Inside each wing of a flapping toy, a lever's paddle has to carry the wing without rattling. Design the sleeve that holds it; at two per toy that is 200,000 a year.

Sizes run outward from the toy's centre plane. The paddle is a cross, 8 mm over both arms, with a rounded end. It lies from 55 to 73 mm out. It pushes with about 0.45 N at up to 5 beats a second, or about 5 N when a cat holds the wing, and turns 49° about its own length when the owner tips the drive. The sleeve's inner end is sewn to a round cloth outlet at 22 mm, 16.6 mm inside diameter, whose centre is 5.5 mm below the paddle's line. A baffle at 54 mm is sewn round it.

The owner pushes the paddle in blind after each wash. Loose fibre surrounds the sleeve and must stay out.

Two needs pull apart: a snug fit at the paddle and an easy way in. So the sleeve is a funnel followed by a narrow finger.

The funnel starts at the outlet's 16.6 mm and closes over 20 mm of length to an 8.2 mm bore. It also rises 5.5 mm, so it steers the paddle up to its own line. The finger is 0.2 mm wider than the paddle, which leaves little lost motion and still lets it turn through 49°. It runs to 74 mm, 1 mm past the paddle, and its end is shut and rounded, so no fibre gets in.

Thin stretch knit, 0.8 mm thick, gives with the beat. The sleeve is die cut as a front and a rear half and sewn.

The model, in build123d:

```python
"""Wing sleeve. Stretch knit, from the cloth outlet to the paddle's tip.
z runs outward from the outlet's edge, 22 mm from the toy's centre plane; x points up, and the paddle's line is x = y = 0."""

from build123d import *

LINING = 0.8
TROUGH_R = 8.3
TROUGH_Z = 20.5
TROUGH_END = 22
SLEEVE_BORE, FUNNEL_END, SLEEVE_TO = 8.2, 42, 74
PADDLES = (0, 12, 26)  # a point on the line of both paddles in the toy, about which the drive tips; only its height, the last value, is used here


def sleeve_room(grow=0.0, past=0.0):
    """The inside of a wing's sleeve along z, from the funnel's mouth to its closed tip, grown all over; with past, it runs on beyond the mouth."""
    mouth, neck, radius = (TROUGH_Z - PADDLES[2], 0), FUNNEL_END - TROUGH_END, SLEEVE_BORE / 2 + grow
    with BuildPart(mode=Mode.PRIVATE) as part:
        for z, at, r in ((0, mouth, TROUGH_R + grow), (neck, (0, 0), radius)):
            with BuildSketch(Plane.XY.offset(z)):
                with Locations(at):
                    Circle(r)
        loft()
        extrude(part.faces().sort_by(Axis.Z)[-1], SLEEVE_TO - FUNNEL_END + grow)
        fillet(part.edges().sort_by(Axis.Z)[-1], 0.4 * SLEEVE_BORE + grow)
        if past:
            extrude(part.faces().sort_by(Axis.Z)[0], past)
    return part.part


with BuildPart() as part:
    add(sleeve_room(LINING))
    add(sleeve_room(past=1), mode=Mode.SUBTRACT)

result = part.part
```
